The site's mains cable trails behind the robot, and sooner or later someone drives until it is taut. The pull must go into the frame and not into the plug. A wire stocking grips the cable; its rope ends in an eye, 26 mm across and 14 mm thick, held by an M12 × 30 screw. The stocking is good for 8 kN, and pulls rearward at about 30° below level.

Give it something to hold on to under the rear outrigger housing. There, a level steel web, 12 mm thick, lies between two upright plates 94 mm apart fore and aft. The rear plate hangs 6 mm below the web's underside, and the rope must pass under it. It gets wet and muddy. 150 a year.

A flat lug welded under the web takes the pull almost in its own plane. It is laser-cut from 15 mm S355, then drilled and tapped M12. The screw reaches 16 mm past the rope's eye, so it uses the full thread, and no nut can get lost in the mud.

The weld edge is 80 mm long, which leaves 7 mm at each end between the housing's plates. The hole lies 35 mm below the web and 20 mm behind the lug's middle. There the eye's top is 22 mm under the web, so the rope clears the rear plate's edge.

At 8 kN the level part of the pull is 6.9 kN. Over 35 mm it bends the root, 80 × 15 mm, by 242,000 / 16,000 = 15 MPa. The eye's middle lies 14.5 mm beside the lug's, so the 4 kN downward also bend it sideways, by 58,000 / 3,000 = 19 MPa. The weld has plenty in hand. Round the thread the lug has a 20 mm radius, which leaves 14 mm of steel. From there the sides run straight to the ends of the weld.

The part in CadQuery (millimetres):

```python
"""Cable anchor."""

import math
import cadquery as cq

ANCHOR_T = 15
ANCHOR_EYE = (20, -35)
EYE_R = 20

# The long side runs from the corner (-40, 0) tangent to the round of the eye
x, y = ANCHOR_EYE
way = math.atan2(y, x + 40) - math.asin(EYE_R / math.hypot(x + 40, y))
tangent_point = (x + EYE_R * math.sin(way), y - EYE_R * math.cos(way))

result = (
    cq.Workplane("XY")
    .moveTo(-40, 0)
    .lineTo(*tangent_point)
    .threePointArc((x, y - EYE_R), (x + EYE_R, y))
    .lineTo(40, 0)
    .close()
    .moveTo(*ANCHOR_EYE)
    .circle(12 / 2)
    .extrude(ANCHOR_T)
)
```
